Each key of an outdoor keypad closes its circuit when a silicone post comes down on two interleaved gold combs on the board, 0.2 mm apart. We need the conductive tip for that post. Datum: the centre of the post's end face, which is flat, 4.6 mm across, and stops 1.0 mm above the board at rest. Above it the post widens by 12 degrees a side and is 2.2 mm tall. The post is moulded and cured hot, and the tip has to stay in it for the life of the keypad without standing proud. It carries only a logic signal. A finger presses it on to the board with up to about 3 N, at -20 to 60 °C and in damp air. There are fourteen in a keypad, so 4.2 million a year.

Carbon-filled silicone conducts well enough for a logic signal, doesn't corrode in damp air, and bonds to the silicone post as that cures. A metal disc would need a primer or a mechanical hold.

At 4.2 million a year the shape should cost almost nothing, so it is a plain disc cut from sheet with a steel-rule die. Both faces are alike, and it can be laid in the mould either way up.

The disc is 4 mm across. That leaves a 0.3 mm rim of the post all round it, so its edge is held too, and it still spans many of the 0.2 mm gaps. It is 0.5 mm thick and sunk flush with the end of the post, which keeps the full 1.0 mm of travel.

The part in CadQuery (millimetres):

```python
"""Carbon pill."""

import cadquery as cq

PILL_D = 4
PILL_T = 0.5

pill = cq.Workplane("XY").circle(PILL_D / 2).extrude(PILL_T)

result = pill
```
